We need the cylinder body of an air gripper, 500 a year. Its piston rises 25 mm and squeezes a rubber sleeve hanging below. Heights are from the body's lower face.

- Piston: 49.4 mm, sealed for a 50 mm bore; underside at 20 at rest, top at 67 when raised.
- Rod: 15.93 mm, in a 16 × 18 × 12 bush (660 N sideways), with a 16 × 2.5 O-ring.
- Cap: seats at 87; 52.95 mm pilot 2.5 long, then M52 × 1 to 12 below its seat.
- Sleeve: end bead 35 mm bore, 54.5 mm outside, 16.5 long, its end at +4. A 36 mm boss rises to −20 inside it.
- Switch rail: M2.5 screws at 14.3 and 73.7.

Air is 4 to 8 bar through G1/8. The spaces above the piston and inside the sleeve must breathe, the latter clear of a workpiece that may reach the lower face. Our bar limit is 65 mm; fitters carry 55 mm spanners.

I turn the housing from 6061-T6 bar, because bore, threads and seats share one axis. The wall is 5 mm, and 2.25 mm at the spanner flats, where 8 bar gives 0.8 × 25 / 2.25 = 9 N/mm². The bore is polished before anodising, for the seal.

A 36 mm nose, 15 mm long, stretches the sleeve's 35 mm bead. A channel 55 mm across and 4 mm deep shuts the bead in. The nose also holds the O-ring groove and half the bush.

The G1/8 port enters the solid floor at 12.5 mm and meets a 22 mm recess round the rod. A dish 1 mm deep spreads the air under the resting piston. The vent sits at 73.7 mm, above the raised piston. A 3 mm drilling runs up the nose and out of a spanner flat at 9 mm, so the sleeve breathes above the workpiece. A 20° cone leads the piston seal into the bore.

CAD program (CadQuery, mm):

```python
"""Housing."""

from math import cos, radians, sin, tan
import cadquery as cq

EDGE, SEAM_EDGE = 0.5, 0.3
LEAD_ANGLE = 20  # cones that a seal passes
DRILL_POINT = 140
PORT_D = 9.728
PORT_CORE = 8.8
SPIGOT_D = 52
SCREW_D, SCREW_CORE = 2.5, 2.05  # rail screws, ISO 261 M2.5
BODY_D, BODY_L = 60, 87
FLAT_AF, FLAT_Z, FLAT_H = 54.5, 15, 18  # takes a 55 mm spanner
VENT_D, VENT_Z = 2.5, 73.7
BORE_D, FLOOR_Z = 50, 20  # H8, fine bored and polished to Ra 0.4
PILOT_D, PILOT_DEPTH = 53, 3  # H8: centres the cap on the bore
MOUTH_THREAD_L, MOUTH_RELIEF_D, MOUTH_RELIEF_W = 11, 52.4, 4.5
RECESS_D, RECESS_Z = 22, 6  # leads the air round the rod
DISH_D, DISH_DEPTH = 44, 1  # lets the air under the piston while it lies on the floor
ROD_HOLE_D = 16.5
ROD_GROOVE_D, ROD_GROOVE_W, ROD_GROOVE_Z = 20.4, 3.4, -10.3  # 11% squeeze, for a sliding seal
PORT_Z, PORT_L, SPOT_D, SPOT_DEPTH = 12.5, 9, 16, 1.5
BREATHER_D, BREATHER_R, BREATHER_Z = 3, 14, 9  # from the nose to the rear flat, clear of the workpiece
BREATHER_TURN, BREATHER_OVER = 90, 2  # the drilling in the nose runs past the other
RAIL_TAP_L, RAIL_DRILL_L = 5, 6.5
NOSE_D, NOSE_L, NOSE_EDGE_R = 36, 15, 2
CHANNEL_D, CHANNEL_DEPTH, CHANNEL_R, CHANNEL_LIP_R = 55, 4, 1.5, 1
BUSH_D = 18
BUSH_L = 12
RAIL_Z = 44
RAIL_SCREW_Z = (RAIL_Z - VENT_Z, VENT_Z - RAIL_Z)  # in the solid floor and in the vented relief
RAIL_TURN = 135  # from the vent, between the rear flat and the port
LEAD_SLOPE = tan(radians(LEAD_ANGLE))
PILOT_FOOT = BODY_L - PILOT_DEPTH
RELIEF_TOP = BODY_L - MOUTH_THREAD_L
RELIEF_FOOT = RELIEF_TOP - MOUTH_RELIEF_W
BORE_TOP = RELIEF_FOOT - (MOUTH_RELIEF_D - BORE_D) / 2 / LEAD_SLOPE


def point_length(d):
    """Length of a drill's point."""
    return d / 2 / tan(radians(DRILL_POINT / 2))


def rim(part, *rings):
    """The round edges given by their diameter d and height z."""
    return part.edges("%CIRCLE").filter(
        lambda e: any(abs(2 * e.radius() - d) < 1e-3 and (e.Center() - cq.Vector(0, 0, z)).Length < 1e-3
                      for d, z in rings))


def cylinder(plane, d, length):
    """A cylinder that stands on a plane, or hangs from it if the length is negative."""
    return cq.Workplane(plane).circle(d / 2).extrude(length)


def level(z):
    """The horizontal plane at height z."""
    return cq.Plane.named("XY", (0, 0, z))


def drilling(plane, d, depth):
    """A drilled hole with its point, from a plane down."""
    hole = (
        cq.Workplane("XZ")
        .polyline([(0, 0), (0, -depth - point_length(d)), (d / 2, -depth), (d / 2, 0)])
        .close()
        .revolve(360, (0, 0, 0), (0, 1, 0))
    )
    return cq.Workplane(obj=hole.val().moved(cq.Location(plane)))


def wall_plane(turn, z, r=BODY_D / 2):
    """A plane that touches the housing's wall and looks outward."""
    out = cq.Vector(cos(radians(turn)), sin(radians(turn)), 0)
    return cq.Plane(origin=out * r + cq.Vector(0, 0, z), xDir=(0, 0, 1), normal=out)


def breather_drillings():
    """Mouth and depth of the breather's drilling in the nose, and of the one in the rear flat."""
    nose = cq.Plane(origin=wall_plane(BREATHER_TURN, -NOSE_L, BREATHER_R).origin, xDir=(1, 0, 0), normal=(0, 0, -1))
    flat = wall_plane(BREATHER_TURN, BREATHER_Z, FLAT_AF / 2)
    return (nose, NOSE_L + BREATHER_Z + BREATHER_OVER), (flat, FLAT_AF / 2 - BREATHER_R)


def with_channel(blank, face, way):
    """A turned blank with the channel for one end of the sleeve, cut from the height of a face up (1) or down (-1)."""
    floor = face + way * CHANNEL_DEPTH
    part = blank.cut(
        cq.Workplane(level(face)).circle(CHANNEL_D / 2).circle(NOSE_D / 2).extrude(floor - face)
    )
    part = rim(part, (NOSE_D, floor), (CHANNEL_D, floor)).fillet(CHANNEL_R)
    return rim(part, (CHANNEL_D, face)).fillet(CHANNEL_LIP_R)


def turned_housing():
    body = cylinder(level(0), BODY_D, BODY_L).union(cylinder(level(0), NOSE_D, -NOSE_L))
    body = rim(body, (NOSE_D, -NOSE_L)).fillet(NOSE_EDGE_R)
    body = rim(body, (BODY_D, 0)).fillet(EDGE)
    body = rim(body, (BODY_D, BODY_L)).chamfer(SEAM_EDGE)
    # Cap pilot and thread, its relief, the seal's lead-in cone and the cylinder bore
    bore = (
        cq.Workplane("XZ")
        .polyline([(0, FLOOR_Z), (BORE_D / 2, FLOOR_Z), (BORE_D / 2, BORE_TOP),
                   (MOUTH_RELIEF_D / 2, RELIEF_FOOT), (MOUTH_RELIEF_D / 2, RELIEF_TOP),
                   (SPIGOT_D / 2, RELIEF_TOP), (SPIGOT_D / 2, PILOT_FOOT - EDGE), (PILOT_D / 2, PILOT_FOOT),
                   (PILOT_D / 2, BODY_L), (0, BODY_L)])
        .close()
        .revolve(360, (0, 0, 0), (0, 1, 0))
    )
    # Dish in the floor, air recess, bush seat, rod hole and seal groove
    body = (
        body.cut(bore)
        .cut(cylinder(level(FLOOR_Z), DISH_D, -DISH_DEPTH))
        .cut(cylinder(level(RECESS_Z), RECESS_D, FLOOR_Z - RECESS_Z))
        .cut(cylinder(level(RECESS_Z), BUSH_D, -BUSH_L))
        .cut(cylinder(level(-NOSE_L), ROD_HOLE_D, NOSE_L + FLOOR_Z))
        .cut(cylinder(level(ROD_GROOVE_Z - ROD_GROOVE_W / 2), ROD_GROOVE_D, ROD_GROOVE_W))
    )
    body = rim(body, (BUSH_D, RECESS_Z), (ROD_HOLE_D, -NOSE_L)).chamfer(EDGE)
    return rim(body, (PILOT_D, BODY_L)).chamfer(SEAM_EDGE)


housing = with_channel(turned_housing(), 0, 1)

# Spanner flats
housing = housing.cut(
    cq.Workplane(level(FLAT_Z))
    .rarray(1, FLAT_AF + BODY_D, 1, 2)
    .box(BODY_D, BODY_D, FLAT_H)
)

# Vent of the room above the piston
housing = housing.cut(cylinder(wall_plane(0, VENT_Z), VENT_D, -(BODY_D - BORE_D) / 2))

# Breather of the room inside the sleeve: up through the nose and out through the rear flat
for mouth, depth in breather_drillings():
    housing = housing.cut(drilling(mouth, BREATHER_D, depth))

# Air port on its spot face, opposite the vent
port = wall_plane(180, PORT_Z, BODY_D / 2 - SPOT_DEPTH)
housing = (
    housing.cut(cylinder(port, SPOT_D, SPOT_DEPTH))
    .cut(cylinder(port, PORT_D, -PORT_L))
    .cut(cylinder(port, PORT_CORE, -(BODY_D / 2 - SPOT_DEPTH)))
    .cut(cq.Workplane(obj=cq.Solid.makeCone(
        PORT_D / 2 + SEAM_EDGE, PORT_D / 2, SEAM_EDGE, port.origin, port.zDir * -1)))
)

# Tapped holes for the rail
for z in RAIL_SCREW_Z:
    screw = wall_plane(RAIL_TURN, RAIL_Z + z)
    housing = (
        housing.cut(cylinder(screw, SCREW_D, -RAIL_TAP_L))
        .cut(drilling(screw, SCREW_CORE, RAIL_DRILL_L))
    )

result = housing
```
